We need at least 1.5 N of lift in sea water from the space round the vertical thruster tunnel of an inspection ROV that dives to 300 m (3.0 MPa). Thirty a year.

Datum: the tunnel's axis, x aft, y to starboard, z up from the ground.
- The tunnel is a plastic pipe, 130 mm outside, and runs up past the whole space. The part is fixed to it and goes on from above.
- Forward bulkhead at x = -68. Screw heads on the aft bulkhead reach forward to x = 81.
- Shell sides are at least 78 mm from the centre line. Foam blocks glued inside them come in to 76 mm, up to z = 338.
- Taped leads reach up to z = 315. Another block overhead comes down to z = 355 at x = 80.
- A 7 mm supply lead climbs through the quarter ahead of the axis and to port. Leave that quarter open.

The lift has to survive 3.0 MPa, so I use rigid closed-cell foam of 250 kg/m³, routed from slab. One flat outline needs no mould at thirty a year.

The block wraps three quarters of the tunnel and leaves the forward port quarter free for the supply lead. Its bore is 130.2 mm, which leaves 0.1 mm all round for the bond and lets it slide down the pipe. It is 150 mm wide, so about 10 mm of foam remains beside the pipe, and at least 3 mm is free to the shell and 1 mm to the foam blocks inside it.

It runs from x = -62 to 80, just short of the aft screw heads. At 36 mm thick, set from z = 318 to 354, it clears the leads by 3 mm and the block above by 1 mm. The volume is 0.24 litres, which lifts 0.24 x (1.025 - 0.25) x 9.81 = 1.8 N.

The model, in CadQuery:

```python
"""Tunnel float, about the tunnel's axis. z = 0 is its underside, which sits 318 above the ground."""

import cadquery as cq

VERTICAL_R = 65
TUNNEL_FLOAT_T = 36
TUNNEL_FLOAT_PLAN = [(-62, 75), (80, 75), (80, -75), (0, -75), (0, 0), (-62, 0)]


def tunnel_float():
    """Round the vertical tunnel; the supply lead rises through the open quarter."""
    tunnel = cq.Workplane("XY").circle(VERTICAL_R + 0.1).extrude(TUNNEL_FLOAT_T)
    return (
        cq.Workplane("XY")
        .polyline(TUNNEL_FLOAT_PLAN)
        .close()
        .extrude(TUNNEL_FLOAT_T)
        .cut(tunnel)
    )


result = tunnel_float()
```
